This is the main half of a small gimbal camera's housing. Datum: the camera's centre, x along the pitch axis, y aft, z up.

The pitch motor drives it from the +x side. Its rotor is 13 mm across, with its face at x = 5.9 and M1.6 holes 3.75 mm above and below the axis. The camera's wires come through its 2.6 mm hollow shaft. The fork's arms stand at x = 12.9 either side. Its back is at y = 14.4. Two screw heads stand 1.3 mm off it at x = ±3.75, and fine wires up to 1.7 mm, more where they turn into the +x arm. The camera tilts from 15° up to 90° down, so keep all that passes them within 12.6 mm of the pitch axis, and round the edge beside that arm.

The camera module has an 11.4 x 13 x 1 mm board and a 7 mm lens, 12.9 mm long overall. Its lens axis is at x = -2.2, z = -1.4 and its back at y = 3.5. A clear pane, 14.8 x 11.2 x 1 mm with 3 mm corners, covers the lens, centred at x = 0.

A lid closes the case at x = -8.4 and follows your outline. Its two 1.4 mm screws enter at y = 5.7, z = ±5.7. Yearly: 60,000.

Everything except the motor and the pane goes in from the open side, so the case is a cup drawn along the pitch axis. ABS is light, cheap and looks good unpainted. Walls are 1.5 mm, and the outline's rounded corners stay within 13.3 mm of the axis. What passes the fork's screw heads and wires stays within 12.5 mm, and the closed end's edge is rounded by 4 mm. The closed end is at x = 12.5, 0.4 mm from the fork.

The pitch motor sinks into a round pocket of 13.5 mm, which puts it inside the camera's width. A 1.2 mm floor at x = 5.9 takes its screws and lets the wires through.

A cross wall at y = 3.5 gives the module a flat back to stick to. Carried on to the 1.5 mm skin at top, bottom and closed end, it would thicken with its draft from 1.2 mm at the open side to 1.6 mm at the closed end, and show outside as sink marks. So it ends at z = ±6 and runs out on the pocket and the bosses, clear of the skin; they still hold it, and it backs 11 mm of the module's 13 mm height. In front, the pane's recess is 0.5 mm deep and leaves 1 mm of wall, with an 8.4 mm opening for the lens. The whole recess lies in this half, so no seam crosses the pane; a front slide forms it. Two 3 mm bosses behind the module take the lid's screws. Solid, they would be 3.4 mm thick at the closed end and sink it too. So the pocket's steel cuts a slot 1.4 mm wide into each, from x = 5.9 outward and up to 8.7 mm from the axis, which leaves walls of about 1 mm. The slots open beside the pocket, on the face toward the fork.

CAD program (FreeCAD, mm):

```python
"""Camera case."""

import math
import FreeCAD as App
import Part
from FreeCAD import Vector

WALL = 1.2
RIB = 1.0
RIB_DRAFT = 0.6
FIT = 0.1  # a side, round a located piece
PILOT_S = 1.1
BOSS_S = 3.0
CLEAR_M16 = 1.8
GM_D = 13.0
GM_H = 7.0
GM_HOLES = 3.75
GM_BORE = 2.6
YOKE_INNER = 12.9
CAMERA_SIDE = [(-11.2, -9.4, 5), (-11.2, 7.4, 7), (-3, 12.4, 10), (11, 10.6, 7.5), (11, -10.2, 7.5), (-3, -11.4, 16)]  # as (y, z)
CAMERA_FRONT = CAMERA_SIDE[0][0]
CAMERA_HALF, CAMERA_SEAM, CAMERA_WALL = 12.5, -8.4, 1.5
CAMERA_SCREWS = [(5.7, 5.7), (5.7, -5.7)]
BOSS_SLOT = (4.4, 1.4)  # length and width; ends 8.7 from the pitch axis
MODULE_WALL_H = 12.0  # ends on the pocket and the bosses, clear of the skin, which it would sink
PANE, PANE_Z = (14.8, 11.2, 1.0), -1.4
LENS_X = -2.2
LENS_OPENING = 8.4
SENSOR_Y = 3.5  # back of the camera module

XY = App.Placement()
XZ = App.Placement(Vector(), App.Rotation(Vector(1, 0, 0), 90))  # normal -y
YZ = App.Placement(Vector(), App.Rotation(Vector(1, 1, 1), 120))  # normal +x


def tan(degrees):
    return math.tan(math.radians(degrees))


def shape(points, z, inset=0.0):
    """A flat convex outline at z through (x, y, corner radius), drawn in by inset."""
    corners = [Vector(x, y, z) for x, y, r in points]
    arcs, ends = [], []
    for i, corner in enumerate(corners):
        u = (corner - corners[i - 1]).normalize()
        v = (corners[(i + 1) % len(corners)] - corner).normalize()
        half_turn = u.getAngle(v) / 2
        inward = (v - u).normalize()
        corner = corner + inward * (inset / math.cos(half_turn))
        radius = points[i][2] - inset if points[i][2] else 0
        reach = radius * math.tan(half_turn)
        a, b = corner - u * reach, corner + v * reach
        ends.append((a, b))
        if radius:
            middle = corner + inward * (radius / math.cos(half_turn) - radius)
            arcs.append([Part.Arc(a, middle, b).toShape()])
        else:
            arcs.append([])
    edges = []
    for arc, start, end in zip(arcs, ends, ends[1:] + ends[:1]):
        edges += arc + [Part.LineSegment(start[1], end[0]).toShape()]
    return Part.Wire(edges)


def oblong(w, h, r=0.0, at=(0, 0)):
    x, y = at
    return [(x - w / 2, y - h / 2, r), (x + w / 2, y - h / 2, r), (x + w / 2, y + h / 2, r), (x - w / 2, y + h / 2, r)]


def prism(points, z0, z1, draft=0.0, on=XY, inset=0.0):
    """The outline at z0, extruded to z1 and narrowing by the draft."""
    base = shape(points, z0, inset)
    if draft:
        solid = Part.makeLoft([base, shape(points, z1, inset + (z1 - z0) * tan(draft))], True, True)
    else:
        solid = Part.Face(base).extrude(Vector(0, 0, z1 - z0))
    return solid.transformed(on.toMatrix())


def peg(d, at, z0, z1, draft=0.0, on=XY):
    """A round boss or hole, d across at z0, that narrows toward z1."""
    base, h = Vector(at[0], at[1], z0), z1 - z0
    if draft:
        solid = Part.makeCone(d / 2, d / 2 - h * tan(draft), h, base)
    else:
        solid = Part.makeCylinder(d / 2, h, base)
    return solid.transformed(on.toMatrix())


GM_SCREWS = [(0, GM_HOLES), (0, -GM_HOLES)]
PITCH_SEAT = YOKE_INNER - GM_H  # the pitch rotor's face inside the camera


def motor_holes(z0, z1):
    """The screw holes and the cable way of a gimbal motor's seat."""
    return [peg(GM_BORE + 0.4, (0, 0), z0, z1, on=YZ), *[peg(CLEAR_M16, at, z0, z1, on=YZ) for at in GM_SCREWS]]


def camera_skin(end, inset=0.0):
    """One side of the camera's body, from the seam to that end."""
    top = end - inset
    skin = prism(CAMERA_SIDE[::-1], CAMERA_SEAM, top, RIB_DRAFT, inset=inset)
    skin = skin.makeFillet(4 - inset, [e for e in skin.Edges if e.CenterOfMass.z > top - 0.01])
    return skin.transformed(YZ.toMatrix())


def pitch_cup():
    return peg(GM_D + 0.5, (0, 0), PITCH_SEAT, CAMERA_HALF + 1, -RIB_DRAFT, YZ)


def boss_slots():
    """Core the screw bosses from the motor's pocket, so that they don't sink the closed end."""
    slot = prism(oblong(*BOSS_SLOT, 0.6, (GM_D / 2, 0)), PITCH_SEAT, CAMERA_HALF + 1, -RIB_DRAFT, YZ)
    return [slot.rotated(Vector(0, 0, 0), Vector(1, 0, 0), math.degrees(math.atan2(z, y))) for y, z in CAMERA_SCREWS]


def camera_front():
    """The pane's recess and the lens opening."""
    return [prism(oblong(PANE[0] + 2 * FIT, PANE[1] + 2 * FIT, 3, (0, PANE_Z)), -CAMERA_FRONT - 0.5, -CAMERA_FRONT + 10, on=XZ),
            peg(LENS_OPENING, (LENS_X, PANE_Z), -CAMERA_FRONT - CAMERA_WALL - 0.3, -CAMERA_FRONT, on=XZ)]


within = camera_skin(CAMERA_HALF, CAMERA_WALL / 2)
case = camera_skin(CAMERA_HALF).cut(camera_skin(CAMERA_HALF, CAMERA_WALL))
case = case.fuse(peg(GM_D + 0.5 + 2 * RIB, (0, 0), PITCH_SEAT - WALL, CAMERA_HALF, -RIB_DRAFT, YZ).common(within)).removeSplitter()
module_wall = prism(oblong(WALL, MODULE_WALL_H, at=(SENSOR_Y + WALL / 2, 0)), CAMERA_SEAM + 0.2, CAMERA_HALF, -RIB_DRAFT, YZ)  # wall for the camera module
case = case.fuse(module_wall.common(within)).removeSplitter()
for at in CAMERA_SCREWS:
    case = case.fuse(peg(BOSS_S, at, CAMERA_SEAM, CAMERA_HALF, -RIB_DRAFT, YZ).common(within)).removeSplitter()
    case = case.cut(peg(PILOT_S, at, CAMERA_SEAM, CAMERA_SEAM + 5, on=YZ))
for tool in [pitch_cup(), *boss_slots(), *camera_front(), *motor_holes(PITCH_SEAT - WALL - 0.1, PITCH_SEAT)]:
    case = case.cut(tool)

result = case.removeSplitter()
Part.show(result)
```
